Design the plate that closes the motor end of a linear axis and holds the screw's fixed bearing; 200 a year. Datums: motor face, bed, middle plane.

- Bearing unit: axis at height 115.5; pilot 50 x 23, standing 10.5 out of the motor face; flange 77 with flats 61 apart; four M6 x 25 on a 62 circle at 45 degrees, heads 13 behind the flange's front.
- Motor housing: four M6 on a 90 circle at 45 degrees.
- Beam: 180 x 90, M8 threads at y ±67.5, heights 22.5 and 67.5. A groove in its top, 23.1 wide and 2 deep at y -67.5, sets the plate sideways by its outer wall. A recess in the middle of its top, 66 wide, 6.5 deep and 13 long from this end, clears the bearing's flange.
- The screw sets the height at assembly, ±0.3.
- Two bumpers, 20 across, M6 studs 10 long, at y ±67.5, height 139, seated 25 behind the motor face.
- Bellows: M4 at y ±83, height 142, and y ±84.5, height 99.5.

Thrust is 3,500 N either way.

The plate is milled from 6061-T6, with bore, ledge and tongue in one set-up, because bore and tongue put the screw in line sideways.

It is 25 thick. The bearing's flange is sunk 12.5 from the inside, which puts the pilot 10.5 out and leaves 12 of thread for its M6 screws. The pocket is 1 larger all round, so only the H7 bore locates.

The body stops at 149, level with the bumpers' tops. The upper motor screws lie at 147.3 and would break out there, so a hump of radius 55 surrounds the axis and leaves 7 outside each hole.

The inner face is rebated 2 over the beam's end. The ledge this leaves stands at 90.3 and the foot at 0.3, so the plate can sink 0.3. The M8 holes are 9 wide and let it rise as much. A tongue 23 wide reaches 1.5 into the groove and still bears on its wall while the height is set.

The model, in CadQuery:

```python
"""Drive plate."""

import math
import cadquery as cq

WIDTH = 180
AXIS_Z = 115.5  # height of the screw
GRID = 45  # pitch of the beam's slots and cores
BEAM_H = 2 * GRID
RAIL_Y = 1.5 * GRID
GAP = 0.3  # beside a milled edge that doesn't locate
PITCH = {4: 0.7, 5: 0.8, 6: 1, 8: 1.25}
TAP_DRILL = {4: 3.3, 5: 4.2, 6: 5, 8: 6.8}
CLEARANCE = {4: 4.5, 5: 5.5, 6: 6.6, 8: 9}
COUNTERBORE = {4: 8, 6: 11, 8: 14}
CHIP_ROOM = 2.5  # pitches drilled beyond a blind thread
DRILL_POINT = 140
LEAD_IN = 0.5
DRIVE_T = 25
PLATE_H = 149
PLATE_TOP_R, PLATE_FOOT_R = 4, 1
HUMP_R, HUMP_BLEND = 55, 40
REBATE = 2  # takes the beam's end, and leaves a ledge over its milled top
DRIVE_LEDGE = BEAM_H + GAP  # stands clear, so that the ball nut sets the fixed bearing's height
TONGUE_H = 1.8  # a tongue under the ledge enters the master rail's groove and sets the screw sideways
TONGUE_RELIEF, LEDGE_LEAD_IN = 3, 0.3  # the cutter runs out on each side of the tongue
PLATE_SINK = 8.5  # counterbores of the M8 screws
MOTOR_PCD = 90
BUMPER_D = 20
BUMPER_Z = PLATE_H - BUMPER_D / 2
BUMPER_TAP = 12
BUMPER_PLACES = [(s * RAIL_Y, BUMPER_Z) for s in (-1, 1)]
BELLOWS_OUTER = [(s * y, z) for s in (-1, 1) for y, z in ((83, 142), (84.5, 99.5))]
BELLOWS_TAP = 10
SLOT_Z = [k * GRID for k in (0.5, 1.5)]
SCREW_CORES = [(s * RAIL_Y, z) for s in (-1, 1) for z in SLOT_Z]
RAIL_W = 23
TONGUE_W = RAIL_W  # it bears on the same wall as the rail
PILOT_D, PILOT_OUT, PILOT_L = 50, 10.5, 23  # 50 h7 centres the motor's bell housing
FLANGE_D = 77
FLANGE_FLATS = 61
FLANGE_PCD = 62
FLANGE_PLAY = 1  # all round in the plate's pocket
FLANGE_X = PILOT_L - PILOT_OUT


def on_diagonals(pcd, centre=0):
    """Four places on a circle, at 45 degrees."""
    half = pcd / 2 * math.cos(math.radians(45))
    return [(s * half, centre + t * half) for s in (-1, 1) for t in (-1, 1)]


def point_length(d, angle=DRILL_POINT):
    return d / 2 / math.tan(math.radians(angle / 2))


def pilot_depth(size, depth):
    return depth + CHIP_ROOM * PITCH[size]


def tapped_hole(size, depth):
    """The room of a blind thread, down from the origin."""
    drill = TAP_DRILL[size]
    pilot = pilot_depth(size, depth)
    return (
        cq.Workplane("XZ")
        .polyline([
            (0, 0),
            (size / 2, 0),
            (size / 2, -depth),
            (drill / 2, -depth),
            (drill / 2, -pilot),
            (0, -pilot - point_length(drill)),
        ])
        .close()
        .revolve(360, (0, 0), (0, 1))
        .val()
    )


def flange_room(play, corner, z, height):
    """A prism round the motor's flange, up from z."""
    flats = FLANGE_FLATS + 2 * play
    plane = cq.Workplane("XY", origin=(0, AXIS_Z, z))
    return (
        plane.circle(FLANGE_D / 2 + play)
        .extrude(height)
        .intersect(cq.Workplane("XY", origin=(0, AXIS_Z, z)).rect(flats, flats).extrude(height))
        .edges("|Z")
        .fillet(corner)
    )


# The outer face lies on z = 0, y is the height.
plate = (
    cq.Workplane("XY")
    .box(WIDTH, PLATE_H - GAP, DRIVE_T, centered=(True, False, False))
    .translate((0, GAP, 0))  # the beam alone rests on the machine's bed
    .edges("|Z and >Y")
    .fillet(PLATE_TOP_R)
    .edges("|Z and <Y")
    .fillet(PLATE_FOOT_R)
    .union(cq.Workplane("XY", origin=(0, AXIS_Z, 0)).circle(HUMP_R).extrude(DRIVE_T))
    .edges("|Z")
    .edges(cq.selectors.BoxSelector((-HUMP_R, PLATE_H - 1, 0), (HUMP_R, PLATE_H + 1, DRIVE_T)))
    .fillet(HUMP_BLEND)
)

# Rebate for the beam's end, round the tongue
tongue_x = -RAIL_Y
side = TONGUE_W / 2
relief_r = TONGUE_RELIEF / 2
rebate = (
    cq.Workplane("XY", origin=(0, 0, DRIVE_T))
    .moveTo(-WIDTH / 2, 0)
    .lineTo(-WIDTH / 2, DRIVE_LEDGE)
    .lineTo(tongue_x - side - TONGUE_RELIEF, DRIVE_LEDGE)
    .threePointArc(
        (tongue_x - side - relief_r, DRIVE_LEDGE + relief_r),
        (tongue_x - side, DRIVE_LEDGE),
    )
    .lineTo(tongue_x - side, DRIVE_LEDGE - TONGUE_H)
    .lineTo(tongue_x + side, DRIVE_LEDGE - TONGUE_H)
    .lineTo(tongue_x + side, DRIVE_LEDGE)
    .threePointArc(
        (tongue_x + side + relief_r, DRIVE_LEDGE + relief_r),
        (tongue_x + side + TONGUE_RELIEF, DRIVE_LEDGE),
    )
    .lineTo(WIDTH / 2, DRIVE_LEDGE)
    .lineTo(WIDTH / 2, 0)
    .close()
    .extrude(-REBATE)
)
plate = (
    plate.cut(rebate)
    .edges(
        cq.selectors.BoxSelector(
            (-WIDTH, 0, DRIVE_T - 0.01),
            (WIDTH, DRIVE_LEDGE + TONGUE_RELIEF, DRIVE_T + 0.01),
        )
    )
    .chamfer(LEDGE_LEAD_IN)
)

# Screws into the beam, from the outer face
plate = (
    plate.copyWorkplane(cq.Workplane("back"))
    .pushPoints(SCREW_CORES)
    .cboreHole(CLEARANCE[8], COUNTERBORE[8], PLATE_SINK)
)

# Threads for the bumpers and the bellows
bumper_hole = tapped_hole(6, BUMPER_TAP)
bellows_hole = tapped_hole(4, BELLOWS_TAP)
inner_face = cq.Workplane("XY", origin=(0, 0, DRIVE_T))
plate = (
    plate.copyWorkplane(inner_face)
    .pushPoints(BUMPER_PLACES)
    .cutEach(lambda loc: bumper_hole.moved(loc), True)
    .pushPoints(BELLOWS_OUTER)
    .cutEach(lambda loc: bellows_hole.moved(loc), True)
)

# Pocket of the flange, with a lead-in at its mouth
pocket = flange_room(FLANGE_PLAY, 8, FLANGE_X, DRIVE_T - FLANGE_X)
mouth = (
    flange_room(FLANGE_PLAY + LEAD_IN, 8 + LEAD_IN, DRIVE_T - LEAD_IN, 2 * LEAD_IN)
    .faces("<Z")
    .edges()
    .chamfer(LEAD_IN)
)
plate = plate.cut(pocket).cut(mouth)

# Bore of the pilot
plate = (
    plate.copyWorkplane(inner_face)
    .pushPoints([(0, AXIS_Z)])
    .hole(PILOT_D)
    .edges(cq.selectors.NearestToPointSelector((0, AXIS_Z, FLANGE_X)))
    .chamfer(LEAD_IN)
)

plate = (
    plate.copyWorkplane(inner_face)
    .pushPoints(on_diagonals(FLANGE_PCD, AXIS_Z) + on_diagonals(MOTOR_PCD, AXIS_Z))
    .hole(6)
)

result = plate
```
